- Holds one end of a fuel tank down on the skid of a generator set. Two per set, 600 a year.
- Datum: the outer face of the tank's flat end wall, its underside and its centre line. The part stays on this wall for good.
- A bearer in the skid lies level with the tank's underside and reaches 80 mm out from the wall. It has M10 weld nuts 32 mm out, 240 mm either side of the centre line.
- The bolts are put in from above, once the tank is lowered in.
- A lifting lug on the centre line begins 56 mm above the underside. At the tank's front end, a 38 mm drain boss sits 370 mm to one side, 22 mm up.
- The full tank weighs 5.2 kN. Its weight rests on the bearers, but it mustn't slide or jump when the set is lifted or set down.

An angle does this job: one leg welded to the tank's wall, the other bolted to the bearer. It is laser cut and bent from 3.04 mm S235, and coated with the tank.

The lower leg lies level with the tank's underside, so both rest on the bearer and the bolts don't strain the wall. It reaches 55 mm out, which leaves 23 mm from the holes' centres to the edge and room for a socket beside the upright leg. The holes are 11 mm for M10.

The upright leg is 50 mm high and ends 6 mm under the lifting lug. The foot is 560 mm long. It runs 40 mm past each bolt and stops 71 mm short of the drain boss.

Should the tank's whole weight ever act sideways on one foot, each bolt would take 2.6 kN. The sheet then bears 2,600 / (10 x 3.04) = 86 MPa at the hole.

The part in OpenSCAD (millimetres):

```openscad
// Tank foot.

$fn = 96;

BEND_R = 4;  // inside bend radius
CLEAR = 11;  // clearance hole for M10
SIDES = [-1, 1];  // near, far
TANK_BOLT_OUT = 32;
TANK_BOLT_Y = 240;
TRAY_T = 3.04;
FOOT_W = 55;
FOOT_H = 50;
FOOT_L = 2 * (TANK_BOLT_Y + 40);
eps = 0.1;

function arc(centre, r, start, end, steps = $fn / 4) =
    [for (i = [0 : steps])
        let (a = start + (end - start) * i / steps)
        centre + r * [cos(a), sin(a)]];

// Section of folded sheet, with its outside corner at the origin.
module bent(width, height, thickness, inner) {
    outer = inner + thickness;
    centre = [-outer, outer];
    polygon(concat(
        [[-width, 0]],
        arc(centre, outer, -90, 0),
        [[0, height], [-thickness, height]],
        arc(centre, inner, 0, -90),
        [[-width, thickness]]
    ));
}

module foot() {
    difference() {
        rotate([90, 0, 0])
            linear_extrude(height = FOOT_L, center = true)
                bent(FOOT_W, FOOT_H, TRAY_T, BEND_R);

        for (s = SIDES)
            translate([-TANK_BOLT_OUT, s * TANK_BOLT_Y, -eps])
                cylinder(d = CLEAR, h = TRAY_T + 2 * eps);
    }
}

foot();
```
